The camera mast of a Mars rover turns ±180° on a small motor drive. This part joins the mast's tube to the body of that drive and turns with both. Heights are from the drive's output face, which points down. The drive's flange seats at 17 mm, with four M4 screws on a 72 mm circle. Its body is 62 mm across up to 83 mm and 41 mm across beyond that. The tube above is 85 mm outside with a 2.5 mm wall, and its lower end stands at 74 mm. Cables coil loosely round the part at a radius of 62 mm, between 22 and 64 mm up, and must not ride higher. They are laced in a bundle about 10 mm thick, and these sizes are to its middle. With the mast folded level on Earth, an 8 kg head acts at 522 mm. One a year.

One turned piece of 6061-T6 keeps drive and tube on the same axis. The lower bore is 62.1 mm and only 20 mm long, enough to guide the drive and take blind M4 threads. Above it the bore opens to 80 mm, as the drive is not held there.

The tube stands in a socket 85.4 mm across and 50 mm deep, with 0.2 mm all round for adhesive. The level mast puts 8 × 9.81 × 0.42 = 33 N m on the middle of the socket. As a pair of forces 33 mm apart that is about 1,000 N, or a mean 0.5 MPa on the bond.

The outside is a plain 96 mm drum where the cables coil. A brim 146 mm across overhangs them, with a level underside 69 mm up, which stops the middle of the bundle at 64 mm and still lets the coil tighten and loosen. An underside sloping from 74 to 86 mm up would be 81 mm up at a radius of 62 mm, and the bundle could ride to about 75 mm, 11 mm too high. The brim is 6 mm thick at its rim, and both edges there are broken for the cables' sake.

Outside the rim the bundle turns up the mast. Its bend there, 86 mm from the axis, is laid 70 mm up, and on its way to it the bundle would foul the rim by about 4 mm. The harness's designer is asked to bring that bend down by 6 mm, to 64 mm up.

The part in FreeCAD (millimetres):

```python
"""Mast spool. Seat of the pan actuator and socket for the mast tube; z is down. The cables wind round it under the brim, whose level underside keeps them down."""

import math
import FreeCAD as App
import Part
from FreeCAD import Vector

Z = Vector(0, 0, 1)
PITCH = 0.7
MILLED_PLAY = 0.1
TUBE_PLAY = 0.4  # where a drawn tube goes into a socket
M = 4
FRONT = 11
SEAT = 17
FLANGE_CIRCLE = 72
BODY_D = 62
SCREW = 16
MAST_D = 85
SPOOL_TOP = 124
SPOOL_SOCKET = 50


def polar(r, angle, z=0):
    return Vector(r * math.cos(math.radians(angle)), r * math.sin(math.radians(angle)), z)


def ring(d, count, z=0, first=45):
    return [polar(d / 2, first + 360 * k / count, z) for k in range(count)]


def half_section(*rows):
    """Half the section of a round piece about Z; each corner is (diameter, z) or (diameter, z, chamfer)."""
    spots, line = [Vector(r[0] / 2, 0, r[1]) for r in rows], []
    for k, (row, p) in enumerate(zip(rows, spots)):
        if row[2:]:
            line += [p + (q - p).normalize() * row[2] for q in (spots[k - 1], spots[(k + 1) % len(rows)])]
        else:
            line.append(p)
    return Part.Face(Part.makePolygon(line + [line[0]]))


def rods(starts, along, d, length):
    return [Part.makeCylinder(d / 2, length, p, along) for p in starts]


def tapped(heads, along, m, length):
    """The thread and the deeper core hole of each screw."""
    return (rods(heads, along, m, length + 2 * PITCH)
            + rods(heads, along, round(m - PITCH, 1), length + 5 * PITCH))


seat, top, bore = -SEAT, -SPOOL_TOP, BODY_D + MILLED_PLAY
section = half_section(
    (bore, seat, 0.5), (MAST_D + 11, seat, 1), (MAST_D + 11, top + 55), (146, top + 55, 1), (146, top + 49, 1), (MAST_D + 15, top + 22), (MAST_D + 9, top),
    (MAST_D + TUBE_PLAY, top, 1), (MAST_D + TUBE_PLAY, top + SPOOL_SOCKET), (MAST_D - 5, top + SPOOL_SOCKET), (MAST_D - 5, seat - 20), (bore, seat - 20))
spool = section.revolve(Vector(0, 0, 0), Z, 360)
for hole in tapped(ring(FLANGE_CIRCLE, 4, -FRONT), -Z, M, SCREW):
    spool = spool.cut(hole)

result = spool
Part.show(result)
```
